Link a robot's tool flange to its gripper adapter. Origin: last axis, wrist's lower face; z up.

The flange is 50 mm across from z = -3 and narrows to its standard face at z = -17. That face has a 20 H7 recess 4 mm deep, M5 threads on a 31.5 mm circle at 0, 90, 180 and 270°, and a 5 mm dowel at x = y = 11.1 that stands out 6 mm.

The adapter's face is at z = -43. It has a 48 mm pilot, 2 mm high, M4 screws on a 58 mm circle at 45° to the axes, entering 7.5 mm, and a 4 mm dowel at x = 29 that stands out 4 mm. Screw heads inside its pilot rise 4 mm.

The wrist turns just above and has a zero mark at x = 35.5, which needs a partner here. Peaks are 10 N m of twist and 20 N m of bending. One per robot, 100 a year.

Both faces are given, so the block must join them, leave room for tools and show the zero mark. I mill it from 6061: 71 mm square and 39 mm high, so that its edge lies right under the wrist's mark.

An 8 mm web bears on the flange. Above it, 3 mm walls rise around the flange to z = -4, which brings the mark close to the wrist and leaves 4 mm of air. Below, a 48 mm bore, 18 mm deep, centres the adapter and takes the M5 heads with room for a key.

A 3 mm spigot fits the flange's recess. The dowel can carry all the twist: 10 / 0.01575 = 635 N, or 21 MPa over its 6 mm.

The adapter's M4 threads lie in the solid ring around the bore, with 3 mm of metal between. Its dowel has a loose hole there, so the pilot alone centres it.

CAD program (build123d, mm):

```python
"""Tool block."""

from functools import cache
from typing import NamedTuple
from build123d import *

EDGE = 2
LEAD = 0.5
GAP = 3
WALL = 3
POCKET_R = 6.5
PLAY = 0.03
SLIP = 0.05
MARK = (11, 2, 1)  # zero marks: length, width and depth of a groove in both links of each joint
PED_TOP = 205
SH_Y = 89
SH_TOP = 206
J2_Z = 141
ARM_L = 260
ARM_IN = -SH_Y - GAP
EL_X = 63
EL_Z = 61
EL_NEAR = -SH_Y
J4_Y = 27
J4_Z = 123
FA = 41
J5_X = -194
WR_X = 41
WR_BOTTOM = -120
WR_HUB_T = 13
WR_W = 76
WR_NEAR = FA + GAP + WR_HUB_T
J6_Y = WR_NEAR + WR_W / 2
ISO_Z = -17
ISO_PCD = 31.5
ISO_RECESS = (20, 4)
ISO_DOWEL = (5, 6)
BLOCK, BLOCK_TOP, BLOCK_BOTTOM, BLOCK_WEB, BLOCK_BORE = 71, -4, -43, 8, 48
ADAPTER_T = 9
ADAPTER_PCD = 58
GRIPPER_Z = BLOCK_BOTTOM - ADAPTER_T
WAYS = {"+x": (1, 0, 0), "-x": (-1, 0, 0), "+y": (0, 1, 0), "-y": (0, -1, 0), "+z": (0, 0, 1), "-z": (0, 0, -1)}


def facing(way, x=0, y=0, z=0):
    """A place on a face whose outward normal is way."""
    return Plane((x, y, z), x_dir=(0, 1, 0) if way[1] == "x" else (1, 0, 0), z_dir=WAYS[way]).location


def circle(at, pcd, angles, z=0):
    return [at * Rot(0, 0, a) * Pos(pcd / 2, 0, z) for a in angles]


J1_DRIVE, J1_DRIVEN = facing("+z", z=PED_TOP), facing("+z", z=GAP)
J2_DRIVE, J2_DRIVEN = facing("-y", 0, -SH_Y, J2_Z), facing("-y", 0, ARM_IN, 0)
J3_DRIVE, J3_DRIVEN = facing("-y", 0, EL_NEAR, 0), facing("-y", 0, ARM_IN, ARM_L)
J4_DRIVE, J4_DRIVEN = facing("-x", -EL_X, J4_Y, J4_Z), facing("-x", -GAP)
J5_DRIVEN = facing("+y", 0, FA + GAP, 0)
J6_DRIVE = facing("-z", 0, J6_Y, WR_BOTTOM)


def zero_marks(drive, driven, angle, radius):
    """A joint's two marks, z outward. They lie across the narrower link's edge, and line up when the links stand square."""
    return circle(drive, 2 * radius, [angle])[0], circle(driven, 2 * radius, [angle])[0] * Rot(180, 0, 0)


MARKS = {"J1": zero_marks(J1_DRIVE, J1_DRIVEN, 90, SH_Y), "J2": zero_marks(J2_DRIVE, J2_DRIVEN, 90, SH_TOP - J2_Z),
         "J3": zero_marks(J3_DRIVE, J3_DRIVEN, -90, EL_Z), "J4": zero_marks(J4_DRIVE, J4_DRIVEN, 0, FA),
         "J5": zero_marks(facing("+y", J5_X, FA, 0), J5_DRIVEN, 0, WR_X - EDGE), "J6": zero_marks(J6_DRIVE, facing("-z", z=BLOCK_TOP), 0, BLOCK / 2)}
CAP = "ISO4762"
FLUSH = "ISO10642"
PITCH = {3: 0.5, 4: 0.7, 5: 0.8, 6: 1}
CLEARANCE = {3: 3.4, 4: 4.5, 5: 5.5, 6: 6.6}
COUNTERBORE = {3: 6, 4: 8, 5: 9.5, 6: 11}


class Screws(NamedTuple):
    """A pattern of screws. Each place lies on the outer face, z outward; the head bears sunk below it."""
    kind: str
    m: int
    length: float
    grip: float  # from the head to the tapped piece
    places: list
    sunk: float = 0
    through: float = 0  # thickness of the tapped piece, if the thread runs through it


ISO_SCREWS = Screws(CAP, 5, 14, BLOCK_WEB, circle(facing("-z", z=ISO_Z - BLOCK_WEB), ISO_PCD, range(0, 360, 90)))
ISO_PIN_AT = facing("-z", z=ISO_Z) * Rot(0, 0, 315) * Pos(ISO_PCD / 2, 0, 0)
ADAPTER_SCREWS = Screws(CAP, 4, 12, ADAPTER_T - 4.5, circle(facing("-z", z=GRIPPER_Z), ADAPTER_PCD, range(45, 360, 90)), 4.5)
ADAPTER_DOWEL = facing("+z", ADAPTER_PCD / 2, 0, BLOCK_BOTTOM)
BELOW = (Align.CENTER, Align.CENTER, Align.MAX)


def drill(places, d, depth, start=0):
    with Locations([p * Pos(0, 0, -start) for p in places]):
        Cylinder(d / 2, depth, align=BELOW, mode=Mode.SUBTRACT)


def sink(places, mouth, d):
    with Locations(places):
        Cone(d / 2, mouth / 2, (mouth - d) / 2, align=BELOW, mode=Mode.SUBTRACT)


def bore(at, d, depth):
    """A seat with a lead-in."""
    drill([at], d, depth)
    sink([at], d + 2 * LEAD, d)


def clear(s):
    """The holes that a pattern of screws passes through."""
    drill(s.places, CLEARANCE[s.m], s.sunk + s.grip)
    if s.sunk:
        drill(s.places, COUNTERBORE[s.m], s.sunk)
    if s.kind == FLUSH:
        sink(s.places, 2.24 * s.m, CLEARANCE[s.m])


def tap(s):
    """The threads of a pattern of screws."""
    depth = s.through or s.length - s.grip + 1.5 * PITCH[s.m]
    drill(s.places, s.m, depth, s.sunk + s.grip)
    if not s.through:
        drill(s.places, s.m - PITCH[s.m], depth + 2 * PITCH[s.m], s.sunk + s.grip)


def box(x0, x1, y0, y1, z0, z1, mode=Mode.ADD):
    with Locations(((x0 + x1) / 2, (y0 + y1) / 2, (z0 + z1) / 2)):
        return Box(abs(x1 - x0), abs(y1 - y0), abs(z1 - z0), mode=mode)


def prism(sketch, axis, start, end, mode=Mode.SUBTRACT):
    """Extrudes a sketch whose coordinates are the two other axes, in their order."""
    low, high = sorted((start, end))
    plane = {"x": Plane.YZ.offset(low), "y": Plane.XZ.offset(-high), "z": Plane.XY.offset(low)}[axis]
    extrude(plane * sketch, amount=high - low, dir=plane.z_dir, mode=mode)


def room(u0, u1, v0, v1, r, bosses=()):
    """A pocket's outline with corners of radius r, also round its bosses (u, v, radius)."""
    with BuildSketch() as outline:
        with Locations(((u0 + u1) / 2, (v0 + v1) / 2)):
            Rectangle(u1 - u0 - 2 * r, v1 - v0 - 2 * r)
        for u, v, radius in bosses:
            with Locations((u, v)):
                Circle(radius + r, mode=Mode.SUBTRACT)
        offset(outline.faces().sort_by(SortBy.AREA)[-1], amount=r, kind=Kind.ARC, mode=Mode.REPLACE)
    return outline.sketch


def posts(places, radius, height):
    with Locations(places):
        Cylinder(radius, height, align=BELOW)


def mating_holes(places, d, depth):
    """The loose holes for dowels that stand out of the next piece at places."""
    drill([p * Rot(180, 0, 0) for p in places], d + SLIP, depth)


def zero_mark(at):
    with BuildSketch(at) as groove:
        SlotOverall(*MARK[:2])
    extrude(groove.sketch, amount=MARK[2], dir=-at.z_axis.direction, mode=Mode.SUBTRACT)


@cache
def skin(x0, x1, y0, y1, z0, z1):
    """The outside of a link: a box with all twelve edges chamfered."""
    limits = {"x": (x0, x1), "y": (y0, y1), "z": (z0, z1)}
    with BuildPart() as body:
        for axis in "xyz":
            (u0, u1), (v0, v1) = (limits[other] for other in "xyz" if other != axis)
            with BuildSketch(mode=Mode.PRIVATE) as section:
                with Locations(((u0 + u1) / 2, (v0 + v1) / 2)):
                    Rectangle(u1 - u0, v1 - v0)
                chamfer(section.vertices(), EDGE)
            prism(section.sketch, axis, *limits[axis], mode=Mode.ADD if axis == "x" else Mode.INTERSECT)
    return body.part


def cut_from(outside, x=(-500, 500), y=(-500, 500), z=(-500, 500)):
    """Starts a piece as a slice of its link's skin."""
    add(skin(*outside))
    box(*x, *y, *z, mode=Mode.INTERSECT)


half = BLOCK / 2
with BuildPart() as block:
    cut_from((-half, half, -half, half, BLOCK_BOTTOM, BLOCK_TOP))
    prism(room(WALL - half, half - WALL, WALL - half, half - WALL, POCKET_R), "z", ISO_Z, BLOCK_TOP)
    posts([facing("+z", z=ISO_Z + 3)], (ISO_RECESS[0] - PLAY) / 2, 3)
    bore(facing("-z", z=BLOCK_BOTTOM), BLOCK_BORE, ISO_Z - BLOCK_WEB - BLOCK_BOTTOM)
    clear(ISO_SCREWS)
    drill([ISO_PIN_AT * Rot(180, 0, 0)], ISO_DOWEL[0] + SLIP, BLOCK_WEB)
    tap(ADAPTER_SCREWS)
    mating_holes([ADAPTER_DOWEL], 4, 5.5)
    zero_mark(MARKS["J6"][1])

result = block.part
```
